Wire mesh closes the ends of a pallet carrier so that toppling goods stay in. Near the top, the frame's tubes slope inward and leave the mesh without support. This part offers a fixing point there.

- Datum: the fixing point, where a round distance piece of 20 mm diameter stands on the part's front face.
- The frame tube is 80 mm square and leans 33° from upright. At the height of the datum its outer face is 51 mm to the side.
- The part's front face lies 5 mm behind the tube's front face.
- Goods may press on the mesh with 140 N, square to it, during hard braking.
- There are four such points on a carrier, left and right at each end; 240 pieces a year.

The gap between a leaning tube and an upright fixing point is a triangle, so the tab is one: about 96 mm wide, 147 mm high, its long edge lying on the tube. That edge is some 175 mm long and leaves plenty of room for weld.

The load is small. 140 N acts 43 mm from the tube and bends the root to about 6 MPa in 6 mm S235. The 6 mm are there for welding to the tube rather than for strength.

The distance piece keeps 15 mm of plate to the upright edge and 20 mm to the top, enough for a weld all round. The free corner has an 8 mm radius, since people handle the mesh there.

A laser cuts the outline in one pass. The flat shape has no handed features, so turning it over serves the other side.

CAD program (OpenSCAD, mm):

```openscad
// Mesh tab.
//
// The origin lies 3 mm behind the datum, midway through the plate; y points to the front, z up.

$fn = 96;

POST = [80, 80, 4];
POST_X = 460;
KNEE_Z = 2370;
RAFTER_ANGLE = 33;
TAB_X = 390;
TAB_Z = 2630;
TAB_T = 6;
CORNER_R = 8;

// x of a rafter's outer face at a height.
function rafter_edge(z) =
    POST_X + (POST[0] / 2 - (z - KNEE_Z) * sin(RAFTER_ANGLE)) / cos(RAFTER_ANGLE);

top = TAB_Z + 30;
side = TAB_X + 25;
low = top - (side - rafter_edge(top)) * cos(RAFTER_ANGLE) / sin(RAFTER_ANGLE);

module tab() {
    rotate([90, 0, 0])
        linear_extrude(TAB_T, center = true)
            polygon([
                [side - TAB_X, low - TAB_Z],
                for (a = [0 : 360 / $fn : 90])
                    [side - TAB_X - CORNER_R + CORNER_R * cos(a),
                     top - TAB_Z - CORNER_R + CORNER_R * sin(a)],
                [rafter_edge(top) - TAB_X, top - TAB_Z]
            ]);
}

tab();
```
